In a small claw, a servo opens one finger through this crank and the other finger through a mating crank that it turns.
- Datum: the servo's shaft. Its horn is a 20 mm disc with tapped M3 holes on a 14 mm circle. The horn's centre screw has a head 5.6 mm across and 2.4 mm high, standing on the face where the crank sits.
- An M3 pin 31 mm from the shaft moves the finger.
- The mating crank turns the opposite way at 1:1, 28.5 mm to the side.
- Travel: from 2° inward of straight ahead to 62° outward.
- In the same layer, a link's eye of 4 mm radius stands 21 mm ahead and 9.25 mm toward the mating crank.
- Torque: 1.08 N m at stall, half of it passed to the mating crank.
- 1,500 a year; dry, no regular oiling.

At 1:1 each pitch circle is 28.5 mm across. Module 1.5 makes that 19 teeth, coarse enough for a dry mesh. Each tooth is cut 0.15 mm thin; with the mating crank cut the same, that gives 0.3 mm of backlash. Half the stall torque puts 0.54 / 0.01425 = 38 N on a tooth; across 3 mm of plate that bends it by about 27 MPa, so 5052 will do.

The crank turns only 64°, or 3.4 tooth pitches. Seven teeth cover it and leave at least one beyond the line of centres at each end. The rest of the rim stays plain, at the root circle.

The arm is 8 mm wide, because the link's eye leaves no room for more. At the inward end the eye stands 9.25 cos 2° − 21 sin 2° = 8.51 mm from the arm's centre line, and 8.51 − 4 − 4 leaves a gap of 0.5 mm. An arm 9 mm wide would leave 0.01 mm; a laser-cut edge can stray by 0.1 mm, so the two might rub or jam. At 8 mm there is still 2.5 mm of metal beside the pin. The hub takes two M3 screws into the horn, and a 6 mm hole lets the centre screw's head stand inside the plate.

The outline is laser-cut. The pin's eye is reamed to 3.05, and the teeth are milled, because they need a truer flank than a cut edge.

The part in FreeCAD (millimetres):

```python
"""Drive crank."""

from math import acos, cos, degrees, hypot, radians, sin, tan
import FreeCAD as App
import Part
from FreeCAD import Vector

HOLE_CIRCLE = 14             # standard disc horn
M3_HOLE = 3.2
PLATE = 3
MODULE, TEETH, PRESSURE_ANGLE, BACKLASH = 1.5, 19, 20, 0.15
SECTOR_TEETH, FIRST_TOOTH, ROOT_FILLET = 7, 72, 0.8
GEAR_Y = MODULE * TEETH / 2
LINK_L = 31                  # from the shaft to the finger's pin
CRANK_W = 8                  # clears the link's eye by 0.5 at the inward end
PIVOT_HOLE = 3.05
DRIVER_HOLE = 6              # in the drive crank, for the horn's centre screw
ROOT_R, TIP_R = MODULE * (TEETH / 2 - 1.25), MODULE * (TEETH / 2 + 1)
DIAMOND = [(HOLE_CIRCLE / 2, 0), (0, HOLE_CIRCLE / 2), (-HOLE_CIRCLE / 2, 0), (0, -HOLE_CIRCLE / 2)]


def polar(radius, angle):
    return Vector(radius * cos(radians(angle)), radius * sin(radians(angle)), 0)


def crank(first_tooth):
    """A crank along +x with a sector of involute teeth, from that angle on."""
    base_r = GEAR_Y * cos(radians(PRESSURE_ANGLE))
    involute = lambda r: degrees(tan(acos(base_r / r)) - acos(base_r / r))
    half = lambda r: 90 / TEETH - degrees(BACKLASH / 2 / GEAR_Y) + involute(GEAR_Y) - involute(r)
    flank = lambda side: [polar(r, side * half(r)) for r in (base_r, GEAR_Y, TIP_R)]
    lower, upper = flank(-1), flank(1)
    foot = Part.makePolygon([upper[0], polar(ROOT_R - 1, half(base_r)),
                             polar(ROOT_R - 1, -half(base_r)), lower[0]])
    outline = Part.Wire([
        Part.Arc(lower[0], lower[1], lower[2]).toShape(),
        Part.LineSegment(lower[2], upper[2]).toShape(),
        Part.Arc(upper[2], upper[1], upper[0]).toShape(),
    ] + foot.Edges)
    tooth = Part.Face(outline).extrude(Vector(0, 0, PLATE))
    teeth = [tooth.rotated(Vector(0, 0, 0), Vector(0, 0, 1), first_tooth + i * 360 / TEETH)
             for i in range(SECTOR_TEETH)]

    w = CRANK_W / 2
    outline = Part.Wire([
        Part.LineSegment(Vector(0, -w, 0), Vector(LINK_L, -w, 0)).toShape(),
        Part.Arc(Vector(LINK_L, -w, 0), Vector(LINK_L + w, 0, 0), Vector(LINK_L, w, 0)).toShape(),
        Part.LineSegment(Vector(LINK_L, w, 0), Vector(0, w, 0)).toShape(),
        Part.LineSegment(Vector(0, w, 0), Vector(0, -w, 0)).toShape(),
    ])
    arm = Part.Face(outline).extrude(Vector(0, 0, PLATE))

    body = Part.makeCylinder(ROOT_R, PLATE).multiFuse(teeth + [arm]).removeSplitter()
    roots = [e for e in body.Edges
             if abs(e.CenterOfMass.z - PLATE / 2) < 0.01
             and abs(hypot(e.CenterOfMass.x, e.CenterOfMass.y) - ROOT_R) < 0.01]
    body = body.makeFillet(ROOT_FILLET, roots)

    holes = [Part.makeCylinder(M3_HOLE / 2, PLATE + 2, Vector(x, y, -1)) for x, y in DIAMOND[::2]]
    holes.append(Part.makeCylinder(PIVOT_HOLE / 2, PLATE + 2, Vector(LINK_L, 0, -1)))
    return body.cut(holes)


result = crank(-FIRST_TOOTH - (SECTOR_TEETH - 1) * 360 / TEETH)
result = result.cut(Part.makeCylinder(DRIVER_HOLE / 2, PLATE + 2, Vector(0, 0, -1)))

Part.show(result)
```
